A small toy aircraft has a camera in its nose. Design the surround that holds the camera square to the opening and frames the lens. Take the nose's flat front as z = 0, with z pointing forward along the lens.

- Nose: a flat about 14.8 mm across and 1 mm thick, with a 10.5 mm square hole, corners 2 mm.
- Camera, from behind: body 8 × 8 mm with 1 mm corners from z = −4.6 to −2.2, then a 7 mm barrel with its front shoulder at z = 0. A lens tube of 4.4 mm diameter reaches forward to 0.8.
- Decorative lens ring, from the front: 9.6 mm outside, 4.6 mm inside, 1 mm thick, its back at z = 1.

The camera weighs 0.45 g, so a hard landing loads it with 0.25 N. The part is in full view. Quantity: 100,000 a year.

With only 0.25 N to carry, fit and looks settle this part. I injection mould it in ABS, which takes colour and can be glued to the nose, the camera and the ring.

A square spigot of 10.3 mm fits the 10.5 hole and keeps the camera upright without a separate key. It reaches 3.4 mm back. Inside it is an 8.2 mm pocket for the 8 mm camera, which leaves walls of about 1 mm. The pocket widens to the rear for draft and has a 0.3 mm lead-in.

The camera's shoulder stops against the back of the front plate at z = 0. That plate is 1 mm thick, with a 4.6 mm bore for the lens tube. In front of it, a 9.8 mm recess takes the ring with 0.1 mm of play all round. The outside is a cone from 14.4 mm at the nose to 11.2 mm at the face, so it covers the square hole's corners.

CAD program (build123d, mm):

```python
"""Bezel."""

from build123d import *

DRAFT = 0.7  # of the spigot and the pocket, degrees
FIT = 0.1  # play on each side at moulded seats
BEZEL_R, BEZEL_FACE_R, BEZEL_H = 7.2, 5.6, 1.8
RING_R = 4.9
RING_BORE_R = 2.3
RING_SEAT = 1  # floor of the ring's recess
SPIGOT, SPIGOT_L, SPIGOT_R = 10.3, 3.4, 2  # square socket behind the bezel
CAMERA_W = 8

with BuildPart() as part:
    with BuildSketch(Plane.XZ):
        Polygon((RING_BORE_R, 0), (BEZEL_R, 0), (BEZEL_R - 0.05, 0.3), (BEZEL_FACE_R, BEZEL_H), (RING_R + 0.2, BEZEL_H), (RING_R, BEZEL_H - 0.2), (RING_R, RING_SEAT), (RING_BORE_R, RING_SEAT), align=None)
    revolve(axis=Axis.Z)
    with BuildSketch():  # spigot
        RectangleRounded(SPIGOT, SPIGOT, SPIGOT_R)
    extrude(amount=-SPIGOT_L, taper=DRAFT)
    with BuildSketch():  # pocket for the camera
        RectangleRounded(CAMERA_W + 2 * FIT, CAMERA_W + 2 * FIT, 0.9)
    extrude(amount=-SPIGOT_L, taper=-DRAFT, mode=Mode.SUBTRACT)
    chamfer(part.faces().sort_by(Axis.Z)[0].inner_wires()[0].edges(), 0.3)
    Cylinder(RING_BORE_R, 2 * BEZEL_H, mode=Mode.SUBTRACT)

result = part.part
```
